- Insulates the copper in one stator slot from the steel core. Twelve to a motor, 36,000 a year.
- Core: 70 mm long. Measured from the shaft axis, the slot's flat bottom is at 27 mm, 9.3 mm wide, with corners of R0.6.
- The sides converge to 4.5 mm apart at 18 mm. From there the tooth tips slope in to a mouth 2 mm wide at 17.3 mm.
- Wire: 0.6 mm enamelled, pulled tight by a winding needle that passes through the mouth in a lane 1.7 mm wide.
- After winding, a plastic wedge slid in from one end closes the mouth from inside, against the liner.
- Voltage: 230 V between phases. At least 2 mm of creepage to the steel at both ends.
- Saddles on the end insulators carry the wire over each end at 3 mm above the core. They are as wide as the teeth, with edges of R1.
- Winding temperature: up to 140 °C.

Space taken by insulation is lost to copper, so this is a thin film, not a moulding. I use a class F polyester laminate, 0.25 mm thick, cut with a steel-rule die and folded hot over a form so that it keeps its shape in the slot.

It follows the slot with four folds: bottom, two sides and two flaps. The flaps, about 1.4 mm long, lie under the tooth tips and end at the mouth. They cover the steel edge that the wire would otherwise scrape as the needle lays it, and leave 1.75 mm of the mouth open for the needle.

The length is 75 mm, so 2.5 mm stands out of the core at each end. That gives the creepage and stays 0.5 mm below the top of the saddles. Their rounded edges have dropped to 2 mm beside the film, though, so the tight wire still bends over the film's inner edge and may dent it. The creepage can spare 0.5 mm there, and the first wound stators must be checked for deeper dents.

The part in CadQuery (millimetres):

```python
"""Slot liner. Its two flaps lie under the tooth tips, right up to the slot's mouth."""

import math
import cadquery as cq

SHEET = 0.35
SHEETS = 200
TEETH, TOOTH_W, TOOTH_NECK, SLOT_BOTTOM = 12, 5, 18, 27
SLOT_CORNER, SLOT_MOUTH, SLOT_MOUTH_AT = 0.6, 2, 17.3
LINER_T, LINER_CUFF = 0.25, 2.5
STACK_L = SHEET * SHEETS
PITCH = 360 / TEETH


def flank(along, off):
    """A point beside the tooth that bounds a slot on +X: along the tooth, and off its middle."""
    half = math.radians(PITCH / 2)
    return (along * math.cos(half) + off * math.sin(half), along * math.sin(half) - off * math.cos(half))


def slot_wall(inset=0.0):
    """One side of a slot, from its mouth by the tooth's neck to its bottom corner; inset moves it into the slot."""
    half, off = math.radians(PITCH / 2), TOOTH_W / 2 + inset
    mouth, neck = cq.Vector(SLOT_MOUTH_AT, SLOT_MOUTH / 2), cq.Vector(flank(TOOTH_NECK, TOOTH_W / 2))
    off_tip, off_flank = cq.Vector(0, 0, 1).cross((mouth - neck).normalized()), cq.Vector(flank(0, 1))
    mouth, neck = mouth + off_tip * inset, neck + (off_tip + off_flank) * (inset / (1 + off_tip.dot(off_flank)))
    return [(mouth.x, mouth.y), (neck.x, neck.y), flank((SLOT_BOTTOM - inset - off * math.sin(half)) / math.cos(half), off)]


def mirrored(points):
    return [*[(x, -y) for x, y in points], *points[::-1]]


LINER_L = STACK_L + 2 * LINER_CUFF

liner = (
    cq.Workplane("XY")
    .polyline([*mirrored(slot_wall()), *mirrored(slot_wall(LINER_T))[::-1]])
    .close()
    .extrude(LINER_L)
)
for inset in (0, LINER_T):
    folds = [
        liner.edges(cq.selectors.NearestToPointSelector((x, y, LINER_L / 2))).val()
        for x, y in mirrored(slot_wall(inset)[1:])
    ]
    liner = liner.newObject(folds).fillet(SLOT_CORNER - inset)

result = liner
```
